This part closes the underside of a round table-top oven and carries it on four feet. Heights are from its upper face, radii from the oven's axis.

- A sheet-steel shell, 168.5 mm in outer radius, stands on it and must be hidden at its lower edge.
- Four struts with M4 threads meet it at radius 150 mm, at 45, 135, 225 and 315 degrees.
- Four feet, 21 mm across, are fixed from above by 3.5 mm screws at radius 150 mm, 7 degrees before each strut.
- A stop leg, 22 mm wide and 20 mm from the axis, can press down on it with 20 N.
- The wiring bay above needs at least 1200 mm² of air openings, none wider than 5 mm.
- It must be earthed through its fixings. It reaches about 95 °C.
- The table is 20 mm below its underside.
- 50,000 a year.

The pan has to be stiff, vented and conductive at its screws, and none of that needs a costly metal. I draw it from 0.8 mm DC01 steel and powder-coat it, masking the screw seats so that toothed washers can earth it.

A lip 4.5 mm high overall, 342 mm across, surrounds the shell's lower edge with 1.7 mm to spare. It also stiffens the rim. The wide flat inside would be slack, so a ring at 59 mm radius is pressed 2 mm downward, which still leaves 18 mm to the table.

Sixteen radial slots, 4 mm wide and 24 mm long, give about 1480 mm² of opening. They start 24 mm from the axis, just outside the place where the stop leg lands. The screw holes are 4.5 mm for the struts and 3.8 mm for the feet. All holes are pierced after drawing, so they stay true to position.

The model, in FreeCAD:

```python
"""Bottom pan. Z = 0 is the table; the pan's upper face, the brief's datum, is at Z = 20.8."""

from math import cos, tan
import FreeCAD as App
import Part
from FreeCAD import Vector

foot_h = 20
foot_r = 150
foot_turn = 38
pan_r, pan_t, lip_h = 171, 0.8, 4.5
vent_w, vent_from, vent_to, vent_count = 4, 26, 46, 16
rib_r, rib_h = 59, 2  # stiffening ring in the pan
strut_count = 4
strut_turn = 45
strut_r = 150
pan_z = foot_h + pan_t
m4_clear = 4.5
foot_screw_clear = 3.8
pan_line = [(0, pan_z), (rib_r - 6, pan_z, 3), (rib_r - 2, pan_z - rib_h, 2), (rib_r + 2, pan_z - rib_h, 2),
            (rib_r + 6, pan_z, 3), (pan_r - pan_t, pan_z, 1.6), (pan_r - pan_t, foot_h + lip_h)]
cut_h = pan_z + 1


def pressed(line, thickness):
    """A round pressing of even thickness under the given upper face."""
    points = [Vector(c[0], 0, c[1]) for c in line]
    along = [(b - a).normalize() for a, b in zip(points, points[1:])]

    # start, middle and end of each corner's fillet, with the directions there
    upper, directions = [points[0]], [along[0]]
    for corner, c, d, e in zip(points[1:-1], line[1:-1], along, along[1:]):
        half_turn = d.getAngle(e) / 2
        # length that each corner's fillet takes from the straights beside it
        trim = c[2] * tan(half_turn)
        middle = corner + (e - d).normalize() * (c[2] * (1 / cos(half_turn) - 1))
        upper += [corner - d * trim, middle, corner + e * trim]
        directions += [d, (d + e).normalize(), e]
    upper.append(points[-1])
    directions.append(along[-1])
    lower = [p + Vector(d.z, 0, -d.x) * thickness for p, d in zip(upper, directions)]
    lower.reverse()

    edges = []
    for side, next_side in ((upper, lower), (lower, upper)):
        edges.append(Part.LineSegment(side[0], side[1]).toShape())
        for i in range(1, len(side) - 1, 3):
            edges.append(Part.Arc(side[i], side[i + 1], side[i + 2]).toShape())
            edges.append(Part.LineSegment(side[i + 2], side[i + 3]).toShape())
        edges.append(Part.LineSegment(side[-1], next_side[0]).toShape())
    profile = Part.Face(Part.Wire(edges))
    return profile.revolve(Vector(0, 0, 0), Vector(0, 0, 1), 360)


def polar_array(shape, radius, turn, count):
    """Copies of a shape, evenly spaced on a circle about Z."""
    first = shape.translated(Vector(radius, 0, 0))
    return [first.rotated(Vector(0, 0, 0), Vector(0, 0, 1), turn + i * 360 / count) for i in range(count)]


strut_holes = polar_array(Part.makeCylinder(m4_clear / 2, cut_h), strut_r, strut_turn, strut_count)
foot_holes = polar_array(Part.makeCylinder(foot_screw_clear / 2, cut_h), foot_r, foot_turn, 4)

x, y = (vent_to - vent_from) / 2, vent_w / 2
slot = Part.Wire([
    Part.LineSegment(Vector(-x, -y, 0), Vector(x, -y, 0)).toShape(),
    Part.Arc(Vector(x, -y, 0), Vector(x + y, 0, 0), Vector(x, y, 0)).toShape(),
    Part.LineSegment(Vector(x, y, 0), Vector(-x, y, 0)).toShape(),
    Part.Arc(Vector(-x, y, 0), Vector(-x - y, 0, 0), Vector(-x, -y, 0)).toShape(),
])
vent = Part.Face(slot).extrude(Vector(0, 0, cut_h))
vents = polar_array(vent, (vent_from + vent_to) / 2, 0, vent_count)

result = pressed(pan_line, pan_t).cut(strut_holes + foot_holes + vents)
Part.show(result)
```
